- Lower gearbox half and swinging arm of a robot's mop.
- Datum (mm): mop axis, floor z 0, x left, y rearward, arm drawn in.
- Turns 50° on a post at (−23.2, −49.9), above a deck at z 22.5; the post tapers from 8 mm at the deck to 7.6 at z 41.7, where a bracket's foot, 10 across, holds the arm down; the nose runs in a 21.2 wide slot through that deck.
- Upper half meets it at z 41.5, held by four 2.2 thread-forming screws at (−18.5, −7), (27, −8), (−2, −42) and (29, −60).
- On the mop axis: seal 16 × 3 from z 17.5; a sleeve between seal and bearing, with a flange 20.7 across under the bearing; bearing 21 × 5 from z 33; worm wheel 28.2 across from z 39.
- Motor 27.7 × 37.8, axis x 17.5, z 41.5, face y −16.5, shaft rearward; vent slots 2.1 wide in its top and underside, 24 to 30 from the face; 7 × 3 worm bearing at y 7.
- Spring: 7.9 N, z 36, 18 from the post, at 245°.
- Crank roller, 7 across, z 38 to 41: circles at radius 11 round a centre 26 from the post, at 157°. 20 N in a jam at mid-stroke, more near both ends.
- End switches: 3.2 slots, 33 from the post, above z 30; flag at 121°.
- Splashing water.
- 100,000 yearly.

Glass-filled nylon keeps the worm's centre distance under load and is stiff enough for the arm to be part of the case. All of it is one moulding: gearbox, pivot, tail, spring lever and switch flag.

The joint lies in the worm's axis. Motor, worm and small bearing therefore rest in half-round cradles that draw straight out of the mould.

The pivot hub is 19 mm tall. Its bore tapers with the post, from 8.15 mm to 7.75, and leaves 0.15 mm of play all the way up, so the arm hardly tilts. The nose round the spindle is 21 mm across, passes through the deck's slot and meets its ends as hard stops.

The tail is a rib 3 mm thick and 5 mm high, 40 mm long, since the roller touches it up to 37 mm from the post. In a jam, 20 N at 30.5 mm from the hub's edge gives 610 N mm on a section modulus of about 7.3 mm³, or 84 MPa. Damp PA6-GF30 breaks at roughly 110, so mid-stroke is safe. Within 5° of home, and as much within 5° of fully out, the crank's leverage grows and a jam could break the tail; that needs a test.

A barb on the spring's peg keeps the loop on.

The cradle's 2 mm wall runs on under the motor, because of the splashing water. A window there would bare the motor's vent 5 mm above the deck, and with the arm out it would lie partly over the open slot and the wet mop. The opening at the motor's back, for its leads, faces away from the slot. A window in the upper half airs the motor. With one of its two vents shut the motor runs hotter; how hot at full mopping load needs a test.

The part in CadQuery (millimetres):

```python
"""Swing case."""

import math
import cadquery as cq

DRAFT = 0.6
SKIN = 2.0
FLOOR = 2.5
SMALL_PILOT = 1.75
PRESS = 0.05
RUN = 0.15
PEG_BARB, PEG_FLAT, SHUT_OFF = (3.2, 1.8, 1.3), 1.6, 3  # reach, width and height of the barb on a spring's peg; the flat under it, and its lean
MOP_DECK_Z = 20
MOP_DECK_TOP = MOP_DECK_Z + FLOOR
WORM_MODULE, WORM_TEETH, WORM_D, WORM_Z, WORM_MOTOR_Y = 0.6, 45, 8, 41.5, -16.5
WORM_X = (WORM_MODULE * WORM_TEETH + WORM_D) / 2
WORM_END = 26.5
WORM_BEARING = WORM_END - 3
SEAL_Z, SEAL_D, SEAL_W = 17.5, 16, 3
SOCKET_D = 12
MOP_BEARING_Z = (33, 45)
MOP_NOSE_Z = 16.5
MOP_NOSE_R = 10.5
MOP_SCREWS = [(-18.5, -7), (27, -8), (-2, -42), (29, -60)]
SWING_L = 55
SWING = 50
TAIL_ANGLE = 132
VANE_R = 33
VANE_ANGLE = 121
SPRING_ARM = 18
SPRING_ARM_ANGLE = 245
SWING_SWITCH_Z = 28
SWING_PEG_END = 32.5
VENT_SLOT = (24, 30)


def polar(r, angle, centre=(0, 0)):
    return centre[0] + r * math.cos(math.radians(angle)), centre[1] + r * math.sin(math.radians(angle))


def heading(p, q):
    return math.degrees(math.atan2(q[1] - p[1], q[0] - p[0]))


ARM_PIVOT = polar(SWING_L, 270 - SWING / 2)
SPRING_PEG = polar(SPRING_ARM, SPRING_ARM_ANGLE, ARM_PIVOT)


def level(z, centre=(0, 0), angle=0):
    """A level workplane at a height, turned about its centre."""
    return cq.Workplane("XY", origin=(*centre, z)).transformed(rotate=(0, 0, angle))


def link(p, d, q, e=None, top=WORM_Z, depth=FLOOR):
    """Two circles, d and e across, with the tangents between them."""
    r, s, way = d / 2, (e or d) / 2, heading(p, q)
    side = math.degrees(math.acos((r - s) / math.dist(p, q)))
    return (
        level(top)
        .moveTo(*polar(r, way + side, p))
        .threePointArc(polar(r, way + 180, p), polar(r, way - side, p))
        .lineTo(*polar(s, way - side, q))
        .threePointArc(polar(s, way, q), polar(s, way + side, q))
        .close()
        .extrude(-depth)
    )


def revolved(profile):
    """A profile of (r, z) corners, turned about an upright axis."""
    return cq.Workplane("XZ").polyline(profile).close().revolve(360, (0, 0, 0), (0, 1, 0))


def along_worm(d, y0, y1):
    return cq.Workplane("XZ", origin=(WORM_X, y0, WORM_Z)).circle(d / 2).extrude(y0 - y1)


def motor_cradle(d, y0, y1):
    """Half a cylinder round the motor, below the split, with drafted ends."""
    half = level(WORM_Z, (WORM_X, (y0 + y1) / 2)).rect(55, y1 - y0).extrude(-20, taper=DRAFT)
    return along_worm(d, y0 - 1, y1 + 1).intersect(half)


def mop_flange():
    flange = (
        level(WORM_Z).circle(17).extrude(-FLOOR)
        .union(level(WORM_Z, (WORM_X, WORM_MOTOR_Y - 19)).rect(32.6, 42.4).extrude(-FLOOR))
        .union(level(WORM_Z, (WORM_X, -1.9)).rect(15, 28.2).extrude(-FLOOR).edges("|Z").fillet(2))
    )
    for p, q in zip(MOP_SCREWS, [(-12, -4.5), (20, -8), (5, -42), (29, -53)]):
        flange = flange.union(link(p, 6.6, q))
    return flange


def mop_case_body(more):
    """The lower half of a mop's gearbox: flange, column, motor cradle and worm trough."""
    low, r, sill, brow = MOP_BEARING_Z[0] - 1.2, MOP_NOSE_R, SEAL_Z, SEAL_Z + SEAL_W
    column = [(0, MOP_NOSE_Z), (r - 0.18, MOP_NOSE_Z), (r, low - 2.5), (12.6, low - 2), (12.7, 36.3), (16.7, 36.5), (16.8, WORM_Z), (0, WORM_Z)]
    room = [(0, MOP_NOSE_Z), (SOCKET_D / 2 + 0.3, MOP_NOSE_Z), (SOCKET_D / 2 + 0.3, sill), (SEAL_D / 2, sill), (SEAL_D / 2, brow), (8.3, brow), (8.4, low),
            (10.5 - PRESS / 2, low), (10.5 - PRESS / 2, low + 6.2), (10.8, 38.4), (14.75, 38.4), (14.8, WORM_Z), (0, WORM_Z)]
    back = WORM_MOTOR_Y - 38
    bearing = WORM_MOTOR_Y + WORM_BEARING

    body = mop_flange()
    for arm in more:
        body = body.union(arm)
    body = (
        body
        .union(revolved(column))
        .union(motor_cradle(32, back - SKIN, WORM_MOTOR_Y + SKIN))
        .union(motor_cradle(14.4, WORM_MOTOR_Y, 12))
        .cut(revolved(room))
        .cut(motor_cradle(27.7, back - 0.2, WORM_MOTOR_Y + 0.1))
        .cut(motor_cradle(10.6, WORM_MOTOR_Y + SKIN, 6))
        .cut(along_worm(10.1, WORM_MOTOR_Y - 1, WORM_MOTOR_Y + 3))
        .cut(along_worm(5.6, 5, bearing + 3.6))
        .cut(along_worm(7.02, bearing, bearing + 3.02))
        .cut(along_worm(22, back - 3, back + 1))
    )
    # a key in the end of the can's vent holds it from turning; the wall shuts the vent against splashes from the deck
    key = WORM_MOTOR_Y - VENT_SLOT[1] + 0.2
    body = body.union(level(WORM_Z - 14.5, (WORM_X, key + 0.9)).rect(2, 1.8).extrude(2))

    posts = level(WORM_Z - FLOOR).pushPoints(MOP_SCREWS).circle(2.6).extrude(FLOOR - 8, taper=DRAFT)
    pilots = level(WORM_Z).pushPoints(MOP_SCREWS).circle(SMALL_PILOT / 2).extrude(-8)
    return body.union(posts).cut(pilots)


def peg_barb(case):
    """It keeps a spring's hook on its peg."""
    reach, width, height = PEG_BARB
    under, angle = SWING_PEG_END + height, SPRING_ARM_ANGLE - 90
    barb = level(under, SPRING_PEG, angle).center(reach / 2, 0).rect(reach, width).extrude(-height, taper=DRAFT)
    # the way of the steel that forms the underside of the barb, through the lever that carries the peg
    depth = WORM_Z - under
    spread = 2 * depth * math.tan(math.radians(SHUT_OFF))
    window = (
        level(WORM_Z, SPRING_PEG, angle)
        .center((PEG_FLAT + reach + 0.8) / 2, 0)
        .rect(reach + 0.8 - PEG_FLAT + spread, width + 0.2 + spread)
        .extrude(-depth, taper=SHUT_OFF)
    )
    return case.union(barb).cut(window)


def make_swing_case():  # the right mop's case, with its arm, a tail for the crank and a lever for the spring
    case = mop_case_body([
        link(ARM_PIVOT, 13.6, (-6, -13), 15),
        link(ARM_PIVOT, 8, SPRING_PEG, 6),
        link(ARM_PIVOT, 8, (3, -50)),
    ])
    hub = level(WORM_Z, ARM_PIVOT).circle(6.5).extrude(MOP_DECK_TOP + 0.05 - WORM_Z, taper=DRAFT)
    tail = level(WORM_Z, ARM_PIVOT, TAIL_ANGLE).center(20, -5).rect(40, 3).extrude(-5, taper=DRAFT)
    rib = link(ARM_PIVOT, 2, (-6.5, -14), top=WORM_Z - FLOOR, depth=5 - FLOOR)
    peg = level(WORM_Z - FLOOR, SPRING_PEG).circle(2).extrude(SWING_PEG_END - WORM_Z + FLOOR, taper=DRAFT)
    vane = level(WORM_Z, ARM_PIVOT, VANE_ANGLE).center(VANE_R, 0).rect(1.4, 5.2).extrude(SWING_SWITCH_Z + 3 - WORM_Z, taper=DRAFT)
    case = peg_barb(case.union(hub).union(tail).union(rib).union(peg).union(vane))
    return case.cut(level(MOP_DECK_TOP, ARM_PIVOT).circle((8 + RUN) / 2).extrude(WORM_Z - MOP_DECK_TOP, taper=DRAFT))


result = make_swing_case()
```
